Under the gear deck of a small drone, this part encloses two gears and their pinions and holds the foot bearing (3 x 7 x 3 mm) of the upper rotor's shaft. The datum is the plane of the deck's four feet, at x ±17.5 and y ±16.3 mm from the shaft, each with a 4.3 mm spigot; the frame's bosses press against the part from 1.8 mm below that plane, and the deck's underside is 19 mm above. The gears' rims are 30.7 mm across and lie between 4.5 and 15 mm up, the pinions are 7.4 mm across at x ±18 mm, and the bearing's underside is 4.5 mm below the plane. The lower gear's hub, 8 mm across, comes down to 0.6 mm above the plane, and a 4.7 mm neck on it goes on round the shaft to 1.3 mm below the plane. Four motor screws, at x ±18 and y ±8 mm, hang 2.15 mm below the deck with their washers. It takes 10 N of lift and 8 N sideways, gives a motor controller of 22 x 12 mm a place to stick at front and back, and 20,000 are needed yearly.

Bearing position matters most here, so I choose glass-filled nylon, injection moulded, for its stiffness.

The lift pulls the bearing upward. Its seat therefore opens downward, and the ring bears against a shoulder 1.5 mm thick with a 5.6 mm hole for the shaft and the gear's neck. The seat is moulded 0.04 mm tight, but no lift hangs on that grip.

A floor 1.8 mm thick fills the gap between the deck's feet and the frame's bosses. Its four ears have 4.5 mm holes that centre on the spigots, so the part is clamped there and needs no screws of its own.

The wall is an eight-sided ring, 1.2 to 1.6 mm thick, that passes the pinions by 0.8 mm. Its front and rear sides, at y ±18.5 mm, are flat over almost 14 mm, and the two controllers stick there. It ends 2.5 mm below the deck. Everything draws along the shaft, so the mould needs no slide.

The model, in FreeCAD:

```python
"""Gear cover. The plane of the deck's feet lies at z = 129.5, and the shaft is the z axis."""

import math
import FreeCAD as App
import Part
from FreeCAD import Vector

EZ = Vector(0, 0, 1)
SIDES = (-1, 1)
DRAFT = 0.6  # degrees, on moulded walls
PRESS = 0.04  # interference of a moulded seat, on diameter
LEAD_IN = 0.3
FOOT_BEARING = (3, 7, 3)
FOOT_BEARING_Z = 125
LEG_X = 17.5
LEG_Y = 16.3
LEG_D = 7.6
LEG_SPIGOT = 4.3
COVER_Z, COVER_T, COVER_TOP = 127.7, 1.8, 146
COVER_OUTLINE = [(24, 4), (8, 18.5), (-8, 18.5), (-24, 4), (-24, -4), (-8, -18.5), (8, -18.5), (24, -4)]


def peg(at, way, d, length, draft=DRAFT):
    """A round boss or cored hole: d across at its root, narrowing by its draft."""
    tip = d / 2 - length * math.tan(math.radians(draft))
    return Part.makeCone(d / 2, tip, length, at, way)


def bore(at, way, d, length, lead=0.0):
    """A straight hole, with a lead-in at its mouth."""
    hole = Part.makeCylinder(d / 2, length, at, way)
    if lead:
        hole = hole.fuse(peg(at, way, d + 2 * lead, lead, 45))
    return hole


def outline(z, points, radius, inset=0.0):
    """A counter-clockwise polygon with rounded corners, drawn in by the inset."""
    corners = [Vector(x, y, z) for x, y in points]
    arcs = []
    for i, corner in enumerate(corners):
        before = (corner - corners[i - 1]).cross(EZ).normalize()
        after = (corners[(i + 1) % len(corners)] - corner).cross(EZ).normalize()
        centre = corner - (before + after) * (radius / (1 + before.dot(after)))
        middle = (before + after).normalize()
        arcs.append([centre + n * (radius - inset) for n in (before, middle, after)])
    edges = []
    for i, arc in enumerate(arcs):
        edges.append(Part.Arc(*arc).toShape())
        edges.append(Part.LineSegment(arc[2], arcs[(i + 1) % len(arcs)][0]).toShape())
    return Part.Wire(edges)


def leg_pad(x, y):
    """A round-ended tongue of the plate, from inside the outline out to a leg."""
    end = Vector(x, y, COVER_Z)
    start = Vector(x * 0.6, y * 0.6, COVER_Z)
    way = (end - start).normalize() * (LEG_D / 2)
    side = way.cross(EZ)
    wire = Part.Wire([
        Part.LineSegment(start + side, end + side).toShape(),
        Part.Arc(end + side, end + way, end - side).toShape(),
        Part.LineSegment(end - side, start - side).toShape(),
        Part.LineSegment(start - side, start + side).toShape(),
    ])
    return Part.Face(wire).extrude(EZ * COVER_T)


LEGS = [(hand * LEG_X, side * LEG_Y) for hand in SIDES for side in SIDES]
COVER_FLOOR = COVER_Z + COVER_T
taper = (COVER_TOP - COVER_FLOOR) * math.tan(math.radians(DRAFT))

cover = Part.Face(outline(COVER_Z, COVER_OUTLINE, 3)).extrude(EZ * COVER_T)
cover = cover.multiFuse([leg_pad(x, y) for x, y in LEGS]).removeSplitter()

wall = Part.makeLoft([
    outline(COVER_FLOOR, COVER_OUTLINE, 3),
    outline(COVER_TOP, COVER_OUTLINE, 3, taper),
], True, True)
cavity = Part.makeLoft([
    outline(COVER_FLOOR, COVER_OUTLINE, 3, 1.4 + taper),
    outline(COVER_TOP, COVER_OUTLINE, 3, 1.4),
], True, True)
cover = cover.fuse(wall).removeSplitter().cut(cavity)

cover = cover.fuse(peg(Vector(0, 0, COVER_Z), -EZ, FOOT_BEARING[1] - 0.4 if False else FOOT_BEARING[1] + 3.6, COVER_Z - FOOT_BEARING_Z)).removeSplitter()
cover = cover.cut(bore(Vector(0, 0, FOOT_BEARING_Z), EZ, FOOT_BEARING[1] - PRESS, FOOT_BEARING[2], LEAD_IN))
cover = cover.cut(bore(Vector(0, 0, COVER_Z), EZ, FOOT_BEARING[1] - 1.4, COVER_T))
for x, y in LEGS:
    cover = cover.cut(bore(Vector(x, y, COVER_Z), EZ, LEG_SPIGOT + 0.2, COVER_T))

result = cover.removeSplitter()
Part.show(result)
```
